Three tools of up to 6.5 kg wait in front of a robot's left half, as seen from the front, where its arm fetches and returns them. Each hangs by a level blade, 60 × 4 mm, on a web that needs a 44 mm wide slot, 28 mm deep. Distances run outward from the robot's middle along the plate's front edge. Two stations are at 75 and 218; at 300 the edge turns back by 38°, and the third station is 120 mm further on. Two M8 knobs clamp the plate on its supports at 146 and 284, 25 mm behind the front line. At each station two 5 mm pins guide the blade and work the tool's release. A bolted tongue, with M4 screws 54 mm apart and 47 mm behind the edge, holds the blade down. Outdoor use, with 0.5 g of shaking on the road; 60 a year.

Robot arms need each tool in a known place, so the plate does the locating itself. At every station a recess 82 mm wide and 4.3 mm deep takes the 4 mm blade from the front and lets it slide under the tongue. Reamed holes put the pins 66 mm apart, which leaves 0.5 mm on each side of the blade. The slot's mouth is flared by 5 mm to forgive a small aiming error.

The outline is laser-cut from 10 mm aluminium 6061-T6, then the recesses are milled and the holes drilled in a jig. Under a recess 5.7 mm remain. The outermost tool hangs about 120 mm from the last knob: on the road, 1.5 × 64 N × 0.12 m = 12 N m on the 83 mm of plate beside that knob's hole gives about 8 MPa, so stiffness and thread length set the thickness, not strength. The knobs' holes are 9 mm, and the plate lifts off once the knobs are out and the tool sensors, whose leads run into the body, are unscrewed from the three tongues.

The model, in CadQuery:

```python
"""Left rack plate. A tool hangs before the plate by a level blade, 60 x 4, which slides into the recess, between the pins and under the tongue; the notch takes the blade's web.
x = 0 is the robot's middle, and the plate lies toward -x; the straight part of its front edge is at y = -470, and its underside at z = 0."""

import math
import cadquery as cq

CLEARANCE = {8: 9}
RACK_FRONT = -470
RACK_BACK = -378
RACK_T = 10
RACK_IN = 23
RACK_CORNER = 300
RACK_WING, RACK_WING_ANGLE, RACK_STATIONS, WING_STATION, RACK_NOTCH, RACK_PINS = 190, 38, (75, 218), 120, (44, 28), (33, 16)
RACK_ARMS = (146, 284)
RACK_KNOB_Y = -445
TONGUE_AT = 36
TONGUE_BASE = (72, 22)
TONGUE_SCREWS = 27
RACK_RECESS = (82, 4.3, 11)
RACK_CHAMFER = 11


def tan(angle):
    return math.tan(math.radians(angle))


def both(value):
    return -value, value


def on_plan(place, x, y):
    return (place * cq.Location((x, y, 0))).toTuple()[0][:2]


def round_corners(body, points, radius):
    """Rounds the upright edges that stand on the given points."""
    middles = [cq.Vector(x, y, RACK_T / 2) for x, y in points]
    return body.edges("|Z").filter(lambda e: any((e.Center() - m).Length < 0.01 for m in middles)).fillet(radius)


wing = cq.Location((RACK_CORNER, RACK_FRONT, 0), (0, 0, 1), RACK_WING_ANGLE)

# Each station's frame lies on the plate's front edge, with y into the plate.
rack_stations = [cq.Location((x, RACK_FRONT, 0)) for x in RACK_STATIONS] + [wing * cq.Location((WING_STATION, 0, 0))]

# The plate's outline, without the notches
depth = RACK_BACK - RACK_FRONT
front_bend = (RACK_CORNER, RACK_FRONT)
wing_front = on_plan(wing, RACK_WING, 0)
wing_back = on_plan(wing, RACK_WING, depth)
back_bend = (RACK_CORNER - depth * tan(RACK_WING_ANGLE / 2), RACK_BACK)
inner_back = (RACK_IN, RACK_BACK)

plate = (
    cq.Workplane("XY")
    .polyline([
        (RACK_IN, RACK_FRONT + RACK_CHAMFER),
        (RACK_IN + RACK_CHAMFER + 3, RACK_FRONT),
        front_bend,
        wing_front,
        wing_back,
        back_bend,
        inner_back,
    ])
    .close()
    .extrude(RACK_T)
)
plate = round_corners(plate, [front_bend, back_bend], 20)
plate = round_corners(plate, [wing_front, wing_back, inner_back], 5)

# Notch for the blade's web, with a bevelled mouth
wide, deep = RACK_NOTCH
notch = (
    cq.Workplane("XY")
    .polyline([
        (-wide / 2 - 6, -1),
        (-wide / 2, 5),
        (-wide / 2, deep),
        (wide / 2, deep),
        (wide / 2, 5),
        (wide / 2 + 6, -1),
    ])
    .close()
    .extrude(RACK_T)
    .edges("|Z and >Y")
    .fillet(8)
)

# Recess for the blade, open to the front
recess_wide, recess_deep, corner = RACK_RECESS
recess = (
    cq.Workplane("XY", origin=(0, (TONGUE_AT - 2 * corner) / 2, RACK_T - recess_deep))
    .rect(recess_wide, TONGUE_AT + 2 * corner)
    .extrude(recess_deep)
    .edges("|Z")
    .fillet(corner)
)

# M4 threads for the tongue, and reamed holes for the pins
tongue_screws = (
    cq.Workplane("XY")
    .pushPoints([(x, TONGUE_AT + TONGUE_BASE[1] / 2) for x in both(TONGUE_SCREWS)])
    .circle(4 / 2)
    .extrude(RACK_T)
)
pins = (
    cq.Workplane("XY")
    .pushPoints([(x, RACK_PINS[1]) for x in both(RACK_PINS[0])])
    .circle(5 / 2)
    .extrude(RACK_T)
)

for station in rack_stations:
    for tool in (notch, recess, tongue_screws, pins):
        plate = plate.cut(cq.Workplane(obj=tool.val().moved(station)))

# Clearance holes for the arms' M8 knobs
plate = plate.cut(
    cq.Workplane("XY")
    .pushPoints([(x, RACK_KNOB_Y) for x in RACK_ARMS])
    .circle(CLEARANCE[8] / 2)
    .extrude(RACK_T)
)

result = plate.mirror("YZ")
```
